Two ball bearings sit in a 13 mm bore and hold a screw against thrust. Your part keeps their outer rings in, and the carriage stops against it. Datum: screw axis, and the housing's face x = 0, with the carriage toward +x.

The outer ring's end lies at x = −0.6, give or take the pair's width tolerance. Its face runs from 10.7 to 12.7 mm diameter; keep off the cage inside. The screw's 7.7 mm collar turns inside at up to 11,400 rpm, and dust should not follow it.

The housing has M2.5 threads at y = ±7.5, z = +5 and at y = ±8.9, z = −2.1. In an overrun two 2.5 mm steel pins in 4.4 mm rubber sleeves land at y = ±5.7, z = −5.7, with 905 N between them. Bearing thrust toward +x is as high.

Room: 26.8 mm wide, 8.5 below the axis, 10 above it, up to x = 3.5. Screw heads may stand out further, but once the pins have landed, the carriage's face is 3 mm from your part, and its own 3.8 mm screw heads, at y = ±10, z = +0.4, are only 2 mm from it. Make 12,000 a year.

The clamping face must reach the bearing before the flange reaches the housing. So a spigot, 12.95 mm outside and 10.6 inside, runs in to x = −0.6, and the flange stays 0.3 mm off the housing. The screws then load the ring whatever the pair's width. On the ring's face 905 N is only about 25 MPa.

The flange is 23 mm across and 2.7 thick, with its face at x = 3. Flats 15.5 mm apart keep it 0.75 mm above the floor below. The pins land on plain steel beside the lower screws. These have button heads, 1.4 mm high, because socket heads, 2.5 mm high, would meet the carriage's screws before the pins land. An 8.2 mm bore leaves 0.25 mm round the collar as a gap seal, with nothing to rub at speed.

Nearly all of it is round, so it is turned on the end of a free-cutting bar, milled and drilled there, parted off and nickel plated.

The part in FreeCAD (millimetres):

```python
"""Bearing retainer. Its spigot clamps the outer rings of the fixed pair, and its face stops the block."""

import FreeCAD as App
import Part
from FreeCAD import Vector

LEAD_IN = 0.3
CLEAR = {2: 2.2, 2.5: 2.9, 3: 3.4}  # clearance holes for metric screws, by thread size
SHOULDER_X = -0.6
ABUTMENT_D = 10.6  # clears the cage and bears on the outer ring only
RETAINER_D, RETAINER_FLATS, RETAINER_T, UPPER_SCREW = 23, 15.5, 2.7, (7.5, 5)  # the upper screws' y, and their z from the axis
LOWER_SCREW = (8.9, -2.1)  # button heads, beside the places where bumpers and stop pins land
RETAINER_GAP = 0.3
RETAINER_SPIGOT_D, RETAINER_SPIGOT_BEVEL = 12.95, 0.1
RETAINER_BORE_D = 8.2  # a gap seal round the screw's collar
RETAINER_FACE = RETAINER_GAP + RETAINER_T
RETAINER_HOLES = [(side * y, z) for y, z in (UPPER_SCREW, LOWER_SCREW) for side in (-1, 1)]


def turned(outline):
    """A solid of revolution about x, from points (x, diameter)."""
    points = [Vector(x, 0, d / 2) for x, d in outline]
    profile = Part.Face(Part.makePolygon(points + points[:1]))
    return profile.revolve(Vector(0, 0, 0), Vector(1, 0, 0), 360)


c, b = LEAD_IN, RETAINER_SPIGOT_BEVEL
retainer = turned([(SHOULDER_X, ABUTMENT_D), (SHOULDER_X, RETAINER_SPIGOT_D - 2 * b), (SHOULDER_X + b, RETAINER_SPIGOT_D), (RETAINER_GAP, RETAINER_SPIGOT_D),
                   (RETAINER_GAP, RETAINER_D), (RETAINER_FACE - c, RETAINER_D), (RETAINER_FACE, RETAINER_D - 2 * c), (RETAINER_FACE, RETAINER_BORE_D),
                   (RETAINER_GAP, RETAINER_BORE_D), (RETAINER_GAP, ABUTMENT_D)])
retainer = retainer.common(Part.makeBox(RETAINER_D, RETAINER_D + 1, RETAINER_FLATS,
                                        Vector(-RETAINER_D / 2, -(RETAINER_D + 1) / 2, -RETAINER_FLATS / 2)))
holes = [Part.makeCylinder(CLEAR[2.5] / 2, RETAINER_T, Vector(RETAINER_GAP, y, z), Vector(1, 0, 0)) for y, z in RETAINER_HOLES]
retainer = retainer.cut(holes)

result = retainer.removeSplitter()
Part.show(result)
```
